Outlet body of an outdoor 32 A, 400 V car charger. Datum: mouth centre, z outward, flat up, in mm.

Plug, IEC 62196-2 Type 2: well radius 25.9, flat 18.9, depth 35.5; tubes 13.8 and 9.3 ending at z −8. Power contacts at (0, 0), (±16, 0), (±8, −13.9); pilots at (±8, 11.2).
Contacts enter from behind, shoulders at z −38, mouths at −10 (earth), −12.5, −15 (pilots); their O-rings, 1.5 cord, sit on diameters 7 and 4.
Front housing: inner face z −16.2, 3.5 screws at x ±34.2; 3 thick foam between, to be squeezed 25 to 40%.
Contact retainer: 2.9 screws behind, same x.
Lock: seat z −30, 2.9 screws at (±14, 24.2); its 4 mm bolt, with O-ring, crosses the flat at z −24. Over the bolt the lock's underside lies at y 23.3 and keeps the O-ring in.

Loads: 80 N in, 250 N out. −30 to 40 °C, flame-retardant. 100,000 a year.

Standard and contacts fix the inside; the work is in sealing it and holding it. PA6 with 30% glass, flame-retardant, carries the screws and the plug's forces, and moulding forms well, tubes and bores in one piece.

The flange lies behind the housing's wall, so a 250 N tug presses it on instead of loading the screws. Collars 1.9 mm high at the ears meet the wall and leave the 3 mm foam squeezed by 37%.

Each contact bore starts with a 20° lead-in 1.2 mm long. For the power contacts its mouth is about 10.2 mm across and the free O-ring 10 mm, so the ring slides in without being cut. A lip at the far end stops the contact. The bolt passes a gland for its own O-ring above the flat. Well and contact bores have 0.6° draft.

The model, in build123d:

```python
"""Socket."""

from functools import cache
from math import radians, tan
from build123d import *

WALL = 2.5
DRAFT = 1
RIB_DRAFT = 0.6
PILOT_29 = 2.3
PILOT_35 = 2.8
POLES = ["PE", "N", "L1", "L2", "L3"]
EARTH_LEAD = 2.5
SHELL = 2.2
WELL_R, WELL_FLAT, WELL_DEPTH, TUBE_END = 25.9, 18.9, 35.5, 8
POWER_WAYS = {"PE": (0, 0), "N": (16, 0), "L1": (-16, 0), "L2": (-8, -13.9), "L3": (8, -13.9)}
PILOT_WAYS = {"CP": (8, 11.2), "PP": (-8, 11.2)}  # looking into the mouth: PP CP / L1 PE N / L2 L3
WAYS = POWER_WAYS | PILOT_WAYS
POWER_SLEEVE = dict(length=25.5, tube=13.8, pin=6, mouth=5.7, body=7.6, seal=7, tail=5.5, wire=3.5, tail_l=10)
EARTH_SLEEVE = POWER_SLEEVE | dict(length=POWER_SLEEVE["length"] + EARTH_LEAD)  # earth makes first, the pilots last
PILOT_SLEEVE = dict(length=23, tube=9.3, pin=3, mouth=2.8, body=5.2, seal=4, tail=2.2, wire=1, tail_l=8)
SLEEVES = {way: EARTH_SLEEVE if way == "PE" else POWER_SLEEVE if way in POLES else PILOT_SLEEVE for way in WAYS}
GLAND_W = 2
GLAND_DEPTH = 1.15
GLAND_LEAD, GLAND_ANGLE, GLAND_R = 1.2, 20, 0.3  # lead-in of ISO 3601-2
BARREL = 2.4
SOCKET_L = WELL_DEPTH + WALL
NOSE = 14
EAR_X = 34.2
EAR_T = 2
STOP_D, STOP_H, STOP_HOLE = 5.4, 1.9, 10.5  # collars that take the screws' force and leave the foam squeezed by 37%
SOCKET_FLANGE = NOSE + SHELL + STOP_H
SOCKET_EARS, LOCK_EARS = [(-EAR_X, 0), (EAR_X, 0)], [(-14, 24.2), (14, 24.2)]
LOCK_SEAT = 30
BOLT_Z = 24
BOLT_D = 4
BOLT_GLAND = Pos(0, WELL_FLAT + BARREL + GLAND_W / 2, -BOLT_Z) * Rot(90, 0, 0)
UP = (Align.CENTER, Align.CENTER, Align.MIN)
CUT = Mode.SUBTRACT


def front(z):
    return Plane.XY.offset(z)


def rear(z):
    """A sketch plane that faces -z, away from the mouth, with x reversed."""
    return Plane((0, 0, z), x_dir=(-1, 0, 0), z_dir=(0, 0, -1))


def rounded(corners, inset=0):
    with BuildSketch() as outline:
        Polygon(*[c[:2] for c in corners], align=None)
        for x, y, r in corners:
            if r:
                fillet(outline.vertices().sort_by_distance((x, y))[0], r)
        if inset:
            offset(amount=-inset, kind=Kind.INTERSECTION)
    return outline.sketch


def post(points, d, z0, z1, mode=Mode.ADD):
    """Drafted bosses or cored holes, d across at z0 and narrowing toward z1."""
    with Locations(*[Pos(x, y, z0) * Rot(180 * (z1 < z0), 0, 0) for x, y in points]):
        Cone(d / 2, d / 2 - abs(z1 - z0) * tan(radians(RIB_DRAFT)), abs(z1 - z0), align=UP, mode=mode)


def bore(points, d, z0, z1):
    with Locations(*[(x, y, (z0 + z1) / 2) for x, y in points]):
        Cylinder(d / 2, abs(z1 - z0), mode=CUT)


def pad(x0, x1, y0, y1, z0, z1, mode=Mode.ADD, pair=False, taper=DRAFT, r=0):
    """A drafted rib or pocket that narrows from z0 toward z1, with edges of radius r; a pair has its mirror image on the left."""
    base = Plane(((x0 + x1) / 2, (y0 + y1) / 2, z0), x_dir=(1, 0, 0), z_dir=(0, 0, z1 - z0))
    block = Solid.extrude_taper(Face.make_rect(x1 - x0, y1 - y0, base), (0, 0, z1 - z0), taper)
    if r:
        block = block.fillet(r, block.edges().sort_by(Axis(base.origin, base.z_dir))[4:])
    add([block, block.mirror(Plane.YZ)] if pair else block, mode=mode)


def dee(more):
    """The outline of the Type 2 well, larger all round by so much."""
    with BuildSketch() as outline:
        Circle(WELL_R + more)
        split(bisect_by=Plane.XZ.offset(-WELL_FLAT - more))
    return outline.sketch


def socket_flange():
    with BuildSketch() as outline:
        add(dee(BARREL + 3.2))
        RectangleRounded(2 * EAR_X + 11.6, 11.6, 5)
    return outline.sketch


@cache
def socket_well():
    """Type 2 female: the well less its seven tubes."""
    with BuildPart() as well:
        with BuildSketch(rear(0)):
            add(dee(WELL_DEPTH * tan(radians(RIB_DRAFT)) - 0.05))
        extrude(amount=WELL_DEPTH, taper=RIB_DRAFT)
        for ways, sleeve in ((POWER_WAYS, POWER_SLEEVE), (PILOT_WAYS, PILOT_SLEEVE)):
            post(ways.values(), sleeve["tube"] + 0.3, -WELL_DEPTH, -TUBE_END, CUT)
    return well.part


def sleeve_bore(seal, length, **_):
    """Drafted, with a rounded lead-in whose mouth is wider than the free O-ring."""
    r, deep = seal / 2 + GLAND_DEPTH, length + 0.1
    mouth, throat = (r + GLAND_LEAD * tan(radians(GLAND_ANGLE)), 0), (r, GLAND_LEAD)
    with BuildPart() as room:
        with BuildSketch(Plane.XZ):
            add(rounded([(0, -1, 0), (r + 1, -1, 0), (r + 1, 0, 0), (*mouth, GLAND_R), (*throat, 1),
                         (r - (deep - GLAND_LEAD) * tan(radians(RIB_DRAFT)), deep, 0), (0, deep, 0)]))
        revolve(axis=Axis.Z)
    return room.part


behind = -SOCKET_FLANGE - EAR_T
with BuildPart() as socket:
    for plane, length in ((front(-SOCKET_FLANGE), SOCKET_FLANGE), (rear(-SOCKET_FLANGE), SOCKET_L - SOCKET_FLANGE)):
        with BuildSketch(plane):
            add(dee(BARREL))
        extrude(amount=length, taper=RIB_DRAFT)
    chamfer(socket.faces().sort_by(Axis.Z)[-1].edges(), 0.8)  # leads into the front housing
    with BuildSketch(rear(-SOCKET_FLANGE)):
        add(socket_flange())
        with Locations(*LOCK_EARS):
            Circle(3.6)
    extrude(amount=EAR_T)
    pad(-EAR_X, EAR_X, -1.3, 1.3, behind, -SOCKET_L)
    post(SOCKET_EARS, 7.4, behind, -SOCKET_L)
    post(SOCKET_EARS, STOP_D, -SOCKET_FLANGE, STOP_H - SOCKET_FLANGE)
    post(LOCK_EARS, 6.8, behind, -LOCK_SEAT)
    pad(-5, 5, WELL_FLAT + 1, WELL_FLAT + BARREL + GLAND_W, behind, 1 - LOCK_SEAT)
    add(socket_well(), mode=CUT)
    for way, sleeve in SLEEVES.items():
        add(Pos(*WAYS[way], -SOCKET_L) * sleeve_bore(**sleeve), mode=CUT)
        bore([WAYS[way]], sleeve["pin"] + 0.6, -SOCKET_L, 0)
    post(SOCKET_EARS, PILOT_35, STOP_H - SOCKET_FLANGE, -SOCKET_FLANGE - STOP_HOLE, CUT)
    post(SOCKET_EARS, PILOT_29, -SOCKET_L, 8 - SOCKET_L, CUT)
    post(LOCK_EARS, PILOT_29, -LOCK_SEAT, behind, CUT)
    with Locations(BOLT_GLAND):
        Cylinder(BOLT_D / 2 + GLAND_DEPTH, GLAND_W, mode=CUT)
        Cylinder(BOLT_D / 2 + 0.2, 8, mode=CUT)

result = socket.part
```
